- Anchors one end of a hoist belt to a corner post, and seats the buffer that ends the carriage's travel.
- Datum: the mounting face, the post's axis, and the anchor's mid-height. "Inward" is toward the bay.
- Post: two grooves for M8 nuts, 20 mm either side of the axis. A 3.04 mm plate with clearance holes covers them, and the block lies on it. Nothing may reach more than 40 mm outward.
- Belt clamp, bought: toothed plate 50 wide, 70 high, 15 thick, centred 7.5 mm outward. Its foot lies 20.75 mm above the mounting face. It slides 5 mm up or down, then four M5 screws clamp it, 17 mm either side of its centre and 12.5 above and below.
- Buffer: 40 mm diameter, M8 stud 16 long, 39 mm inward and 22 above the mounting face, pointing along the belt.
- A tensioning plate goes on the opposite end.
- Belt pull 2.8 kN. Buffer push 3.3 kN.
- Used at the top and bottom of four posts: 960 a year.

Two heights are wanted: a low seat for the sliding clamp, and enough depth beside it for the buffer. I saw 101.6 × 31.75 bar of 6061 to 80 long and mill a step 11 deep, which leaves 20.75 under the clamp. The clamp slides on that step.

Four countersunk M8 go through the step's floor into the post's grooves, 54 apart in height. They must lie flush, because the clamp slides over them. The belt pulls about 37 mm off the mounting face, so 2.8 kN makes 104 N m and adds some 0.8 kN to each of the two screws that resist it. Four M5 threads, 12 deep, take the clamp.

At 960 a year I want one piece, not left and right ones. So both ends carry the same two M8 threads, 18 deep. One end takes the buffer and the other the tensioning plate, and the block fits any corner by turning it over.

The part in CadQuery (millimetres):

```python
"""Belt block. Anchors a belt's end and seats a lift buffer. Its z stands upright, +x points outward, and +y points to the post: y = 0 is the free face, and the mounting face is at y = 31.75."""

import cadquery as cq

BOTH = (1, -1)
GAUGE = 3.04
BAR_L = 31.75
PITCH = {3: 0.5, 4: 0.7, 5: 0.8, 6: 1.0, 8: 1.25, 10: 1.5}
CORE = {3: 2.5, 4: 3.3, 5: 4.2, 6: 5.0, 8: 6.8, 10: 8.5}
CLEAR = {3: 3.4, 4: 4.5, 5: 5.5, 6: 6.6, 8: 9.0, 10: 11.0}
SINK = {5: 11.3, 8: 18.0}  # countersinks for ISO 10642
GRID = 40
PAIR = (-GRID / 2, GRID / 2)
POST, POST_X, POST_Y = 80, 460, 529
BAY_Y = POST_Y - POST / 2
BELT_X = 467.5
STEP_X = 430
STEP_DEEP = 11
BLOCK_FACE = BAY_Y - GAUGE - BAR_L
LIFT_BUFFER_AT = (421, 464)
BLOCK_H, BLOCK_ROW, BLOCK_ENDS = 80, 27, (POST / 2 - 1 - 101.6, POST / 2 - 1)
CLAMP_HOLES = [(BELT_X - POST_X + a, b) for a in (-17, 17) for b in (-12.5, 12.5)]
BLOCK_END_HOLES = [(LIFT_BUFFER_AT[0] - POST_X, LIFT_BUFFER_AT[1] - BLOCK_FACE), (0, (STEP_DEEP + BAR_L) / 2)]  # in both ends, so that one block suits every corner


def tap(part, face, points, d, depth):
    """Blind tapped holes, drilled two pitches deeper than the thread."""
    return part.copyWorkplane(face).pushPoints(points).cboreHole(CORE[d], d, depth, depth + 2 * PITCH[d])


holder = (
    cq.Workplane("XY")
    .workplane(offset=-BLOCK_H / 2)
    .moveTo(BLOCK_ENDS[0], 0)
    .lineTo(STEP_X - POST_X, 0)
    .lineTo(STEP_X - POST_X, STEP_DEEP)
    .lineTo(BLOCK_ENDS[1], STEP_DEEP)
    .lineTo(BLOCK_ENDS[1], BAR_L)
    .lineTo(BLOCK_ENDS[0], BAR_L)
    .close()
    .extrude(BLOCK_H)
)

step = cq.Workplane("XZ", origin=(0, STEP_DEEP, 0))
holder = (
    holder.copyWorkplane(step)
    .pushPoints([(d, s * BLOCK_ROW) for d in PAIR for s in BOTH])
    .cskHole(CLEAR[8], SINK[8], 90)
)
holder = tap(holder, step, CLAMP_HOLES, 5, 12)

for s in BOTH:
    # local y runs along s * Y
    end = cq.Workplane(cq.Plane(origin=(0, 0, s * BLOCK_H / 2), xDir=(1, 0, 0), normal=(0, 0, s)))
    holder = tap(holder, end, [(a, s * b) for a, b in BLOCK_END_HOLES], 8, 18)

result = holder
```
